Floor of an indoor tray robot, 81.5 kg loaded; 1,000 a year. Datum: midway between the drive wheels, 61 mm above the floor, level with the fork tops; y points backward.

- Front castors, 100 high, wheel 75, trail 20: (±68,-155), M6 on 46 × 46; 110 N each, with shocks from 10 mm sills.
- Arm forks, below: M5 at x ±98.8/±136.2, y 60/82; 4 mm dowels at y 71.
- Arms, 25 wide, rise through at x ±117.5; rear castors at y 139.
- Drive wheels 140 × 45: x ±175.
- Motor leads: out of the shafts' inner ends at (±103,0), 9 mm up, then inward and up in a slack loop; they move with the arms.
- Deck posts, M6: (±165.8,-116.9), (±146.3,-89.1), (±165.8,120.9), (±146.3,93.1).
- M5 from above: battery holder (±87.5,-42), (±87.5,136); battery stop (±50,184); bump stops (±110,-82), (±125,-82); mudguards (±187,±90); speakers (±93.1,178.5), (±150.7,133.6); camera (±10,-174).
- Buffers, M4: (±117.5,-46).
- Drive boards, M4 from below: (±88.5,22), (±88.5,98).
- Lidar screws, driven from below: (±31.1,±31.1).
- Shell inside: radius 227, flat at y 200.

The forks want the plate at 61 mm and the front castors at 100 mm, so one sheet steps up 39 mm in front. That saves spacers and keeps the rest low.

It is laser-cut from 4.76 mm S355 and folded twice at an inside radius of two thicknesses. The riser stands at y -105.5; its rounded lower bend clears the trailing castor wheel by 4 mm. The raised nose is 208 mm wide. Ears beside it carry the front posts, 22 mm away, and the reliefs between end in 4 mm corners.

Standing, 220 N at the reversed castors' contact, 85 mm ahead of the reliefs, bends the 208 mm section to 24 MPa. Sill shocks raise this many times at the relief corners, hence S355; that is to be tested.

Apart from the forks' screws, those from above go into threads in the plate, so no nuts are needed below. The dowel holes are reamed together with the forks. Cut-outs at the sides free wheels, arms, motor leads and rear castors.

The model, in CadQuery:

```python
"""Chassis plate. It lies on z = 0. Its nose steps up over the front castors, and each swing arm dips under a bridge that carries its fork."""

from math import cos, radians, sin, sqrt
import cadquery as cq

SIDES = (1, -1)  # left, right
PLATE_5 = 4.76
BEND_S355_PLATE = 2
CLEAR = {3: 3.4, 4: 4.5, 5: 5.5, 6: 6.6, 8: 9, 10: 10.5}  # ISO 273 clearance holes
POST_ANGLE = 35
POST_X, POST_Y = 156, (-103, 107)
POST_PORTS = 34
DOWEL_D = 4
DOWEL_PLAY = 0.03
CHASSIS_Z, CHASSIS_D, CHASSIS_BACK = 61, 442, 197
WHEEL_CUT, ARM_CUT, LEAD_CUT = (144, -76, 78), (101, -36, 54), (84, -18, 16)  # from x, between two y
NOSE_Z, NOSE_W, NOSE_RISER_Y, NOSE_RELIEF = 100, 208, -105.5, (4, -89.5)  # the plate steps up over the front castors; corner radius and end of the reliefs beside the step
EAR_X, EAR_Y = 126, -145  # clear of the front castors' sweep
FRONT_CASTOR_X = 68
FRONT_CASTOR_Y = -155
CASTOR_HOLES = (46, 46)
CASTOR_Y = 139
CASTOR_CUT = 42
BATTERY_W = 150
BATTERY_L = 230
BATTERY_Y = 27
BATTERY_PLAY = 1.5
BATTERY_BACK = BATTERY_Y + BATTERY_L / 2
HOLDER_X = BATTERY_W / 2 + BATTERY_PLAY
HOLDER_FOOT_Y = (-42, 136)
HOLDER_SCREW_X = 87.5
DRIVE_FOOT_PITCH = 76
BACKSTOP_SCREW = (50, 42)
ARM_X = 117.5
ARM_W = 25
FORK_GAP = 27.4
FORK_LEG = 10
FORK_Y = (54, 88)
FORK_SCREW_Y = (60, 82)
FORK_DOWEL_Y = 71
BUFFER_Y = -46
BUMP_WEB_Y = -68
BUMP_SCREW_Y = -82
BUMP_PITCH = 15
GUARD_SCREW = (187, 90)
LIDAR_EAR_R = 44
DRIVER_HOLE = 9
CAMERA_PITCH = 20
BASE_CAMERA_Y = -186
FOOT_SCREW = 12
SPEAKER_ANGLE = 38
SPEAKER_R = 210
SPEAKER_FOOT_PITCH = 73
DRIVE_Y = 60
FAR = 600  # reach of a cut that goes right through


def grid(pitch, x=0, y=0):
    return [(x + sx * pitch[0] / 2, y + sy * pitch[1] / 2) for sy in (-1, 1) for sx in SIDES]


def ring_of(radius, count, start=0):
    return [(radius * cos(radians(start + 360 * k / count)), radius * sin(radians(start + 360 * k / count))) for k in range(count)]


def place(x, y, angle=0):
    return cq.Location((x, y, 0), (0, 0, angle))


def spots(places, holes):
    """The holes of a piece, at each of its places."""
    return [(p * place(x, y)).toTuple()[0][:2] for p in places for x, y in holes]


POSTS = [place(sx * POST_X, y, sx * sy * (90 - POST_ANGLE)) for sy, y in zip((-1, 1), POST_Y) for sx in SIDES]
POST_HOLES = [(s * POST_PORTS / 2, 0) for s in SIDES]
FRONT_CASTORS = [place(s * FRONT_CASTOR_X, FRONT_CASTOR_Y, 90) for s in SIDES]
FORKS = [place(s * ARM_X, 0) for s in SIDES]
FORK_HOLES = [(s * (FORK_GAP + FORK_LEG) / 2, y) for y in FORK_SCREW_Y for s in SIDES]
FORK_DOWELS = [(s * (FORK_GAP + FORK_LEG) / 2, FORK_DOWEL_Y) for s in SIDES]
BUMP_BRACKETS = [place(s * ARM_X, BUMP_WEB_Y, 180) for s in SIDES]
BUMP_HOLES = [(s * BUMP_PITCH / 2, BUMP_WEB_Y - BUMP_SCREW_Y) for s in SIDES]
GUARDS = [place(0, 0, 90 - 90 * s) for s in SIDES]
GUARD_HOLES = [(GUARD_SCREW[0], s * GUARD_SCREW[1]) for s in SIDES]
HOLDER_HOLES = [(s * HOLDER_SCREW_X, y) for s in SIDES for y in HOLDER_FOOT_Y]
CAMERA_BRACKET = place(0, BASE_CAMERA_Y)
CAMERA_FOOT_HOLES = [(s * CAMERA_PITCH / 2, FOOT_SCREW) for s in SIDES]
SPEAKER_BRACKETS = [place(0, 0, 180 - s * SPEAKER_ANGLE) * place(0, -SPEAKER_R) for s in SIDES]
SPEAKER_FOOT_HOLES = [(s * SPEAKER_FOOT_PITCH / 2, FOOT_SCREW) for s in SIDES]
LIDAR_HOLES = ring_of(LIDAR_EAR_R, 4, 45)
DRIVE_BRACKETS = [place(s * HOLDER_X, DRIVE_Y, -90 * s) for s in SIDES]
DRIVE_FOOT_HOLES = [(s * DRIVE_FOOT_PITCH / 2, FOOT_SCREW) for s in SIDES]
BACKSTOP = place(0, BATTERY_BACK)
BACKSTOP_HOLES = [(s * BACKSTOP_SCREW[0], BACKSTOP_SCREW[1]) for s in SIDES]

t, rise, (relief_r, relief_end) = PLATE_5, NOSE_Z - CHASSIS_Z, NOSE_RELIEF
root = relief_end - relief_r
feet = spots(BUMP_BRACKETS, BUMP_HOLES) + spots(GUARDS, GUARD_HOLES) + spots(SPEAKER_BRACKETS, SPEAKER_FOOT_HOLES) + spots([BACKSTOP], BACKSTOP_HOLES)
holes = {CLEAR[6]: spots(POSTS, POST_HOLES), DRIVER_HOLE: LIDAR_HOLES, 5: HOLDER_HOLES + feet, CLEAR[5]: spots(FORKS, FORK_HOLES),
         CLEAR[4]: spots(DRIVE_BRACKETS, DRIVE_FOOT_HOLES), DOWEL_D + DOWEL_PLAY: spots(FORKS, FORK_DOWELS), 4: [(s * ARM_X, BUFFER_Y) for s in SIDES]}

# the nose: a bent strip, trimmed to the round of the chassis
inner = BEND_S355_PLATE * t
outer = inner + t
riser_front, riser_back = NOSE_RISER_Y - t / 2, NOSE_RISER_Y + t / 2
nose = (
    cq.Workplane("YZ")
    .moveTo(root, 0)
    .lineTo(riser_front + outer, 0)
    .tangentArcPoint((-outer, outer))
    .lineTo(riser_front, rise - inner)
    .tangentArcPoint((-inner, inner))
    .lineTo(-CHASSIS_D / 2 - 1, rise)
    .lineTo(-CHASSIS_D / 2 - 1, rise + t)
    .lineTo(riser_back - outer, rise + t)
    .tangentArcPoint((outer, -outer))
    .lineTo(riser_back, t + inner)
    .tangentArcPoint((inner, -inner))
    .lineTo(root, t)
    .close()
    .extrude(NOSE_W / 2, both=True)
    .intersect(cq.Workplane("XY").circle(CHASSIS_D / 2).extrude(2 * NOSE_Z, both=True))
)
nose = nose.edges("|Z").edges("<Y").fillet(5)
for d, places in ((6, spots(FRONT_CASTORS, grid(CASTOR_HOLES))), (5, spots([CAMERA_BRACKET], CAMERA_FOOT_HOLES))):
    nose = nose.cut(cq.Workplane("XY", origin=(0, 0, rise)).pushPoints(places).circle(d / 2).extrude(t))

# the flat plate
half = [(EAR_X, root), (EAR_X, EAR_Y), (FAR, EAR_Y), (FAR, -FAR)]
plate = (
    cq.Workplane("XY")
    .circle(CHASSIS_D / 2)
    .extrude(t)
    .pushPoints([(0, CHASSIS_BACK + FAR / 2)])
    .rect(FAR, FAR)
    .cutBlind(t)
    .polyline([(-x, y) for x, y in half] + half[::-1])
    .close()
    .cutBlind(t)
)
for x, front, back in (WHEEL_CUT, ARM_CUT, LEAD_CUT):
    plate = (
        plate.pushPoints([(s * (x + CHASSIS_D / 4), (front + back) / 2) for s in SIDES])
        .rect(CHASSIS_D / 2, back - front)
        .cutBlind(t)
    )

# the rear castors' openings, each with a slot for its arm
slot = (ARM_W + 3) / 2
neck = CASTOR_Y - sqrt((CASTOR_CUT / 2) ** 2 - slot**2)
for x in (s * ARM_X for s in SIDES):
    plate = (
        plate.moveTo(x - slot, FORK_Y[1])
        .lineTo(x - slot, neck)
        .threePointArc((x, CASTOR_Y + CASTOR_CUT / 2), (x + slot, neck))
        .lineTo(x + slot, FORK_Y[1])
        .close()
        .cutBlind(t)
    )
plate = plate.edges("|Z").fillet(3)

reliefs = (
    cq.Workplane("XY")
    .pushPoints([(s * (NOSE_W / 2 + EAR_X) / 2, relief_end - 2 * relief_r) for s in SIDES])
    .rect(EAR_X - NOSE_W / 2, 4 * relief_r)
    .extrude(t)
    .edges("|Z")
    .fillet(relief_r)
)
plate = plate.cut(reliefs)
for d, places in holes.items():
    plate = plate.cut(cq.Workplane("XY").pushPoints(places).circle(d / 2).extrude(t))

result = plate.union(nose)
```
